When a drone's side arms are folded along its body for transport, their outer ends reach past the airframe, over 100 mm clear of it, and can knock against whatever is loaded beside them. Each arm needs a buffer round its tube, made of two equal pieces so that it can be fitted after the tube is finished.

The tube is anodised aluminium, 40 mm in diameter. Measured inboard from the rotor's axis, the motor mount ends at 84 mm, and the tube is free from there for at least 150 mm. The folded propeller blades pass about 100 mm above the tube's axis. The buffer must not creep along the tube on rough tracks, and it must not scratch it. It sees light knocks, mud and sun. Four arms with two pieces each make 240 a year.

Nylon is tough and softer than the anodised tube, and printing in PA12 needs no tool for 240 pieces.

The half shell has a 40 mm bore, 3.5 mm of wall and 44 mm of length. It stops 0.5 mm short of the middle plane, so a pair keeps a 1 mm gap and the screws truly clamp the tube. The collar stands out 31 mm from the tube's axis at its ears, but the motor 52 mm, and the outer folded blade, even laid parallel to the tube, about 66 mm (36 mm to its bolt and 30 mm of blade beyond): the collar keeps edges and corners off the tube, while a flat wall meets that blade first and then the motor, and both need padding of their own.

One shape must serve both sides. Each half therefore has two 3.9 mm clearance holes on one ear and two 2.8 mm pilot holes on the other, 28 mm apart. Turned over, it meets its twin. The pilot bosses reach 11 mm from the middle plane, which gives a 3.5 x 16 mm thread-forming screw 10.5 mm of nylon. The clearance bosses reach 5 mm from it, and 7.4 mm counterbores clear the heads where the shell curves up beside them.

CAD program (CadQuery, mm):

```python
"""Collar half. Two of these grip an arm near its tip, as its buffer when it is folded.
x runs along the tube's axis from the collar's middle, which sits 112 mm inboard of the rotor's axis; y = 0 is the middle plane between the halves."""

import cadquery as cq

ARM_D = 40
COLLAR_L = 44
COLLAR_D = 47
COLLAR_SCREWS = (14, 26)
COLLAR_EAR = 31
PILOT = {2.2: 1.7, 2.9: 2.3, 3.5: 2.8, 4.2: 3.3}  # holes for thread-forming screws


def rods(centres, d, span):
    """Round pads along y, or holes; the centres are (x, z)."""
    return (
        cq.Workplane("XZ", origin=(0, span[0], 0))
        .pushPoints(centres)
        .circle(d / 2)
        .extrude(span[0] - span[1])
    )


screw_x, screw_z = COLLAR_SCREWS
upper = [(x, screw_z) for x in (-screw_x, screw_x)]
lower = [(x, -screw_z) for x in (-screw_x, screw_x)]

ears = (
    cq.Workplane("XY")
    .box(COLLAR_L, 4, 2 * COLLAR_EAR, centered=(True, False, True))
    .edges("|Y")
    .fillet(6)
)
bore = cq.Workplane("YZ").circle(ARM_D / 2).extrude(COLLAR_L, both=True)
other_side = (
    cq.Workplane("XY")
    .box(2 * COLLAR_L, COLLAR_D, 4 * COLLAR_EAR, centered=(True, False, True))
    .translate((0, 0.5 - COLLAR_D, 0))
)

half = (
    cq.Workplane("YZ")
    .circle(COLLAR_D / 2)
    .extrude(COLLAR_L / 2, both=True)
    .union(ears)
    .union(rods(upper, 9, (0, 5)))
    .union(rods(lower, 9, (0, 11)))
    .cut(bore)
    .cut(other_side)
    .cut(rods(upper, 3.9, (0, COLLAR_D)))
    .cut(rods(upper, 7.4, (5, COLLAR_D)))
    .cut(rods(lower, PILOT[3.5], (0, COLLAR_D)))
)

result = half
```
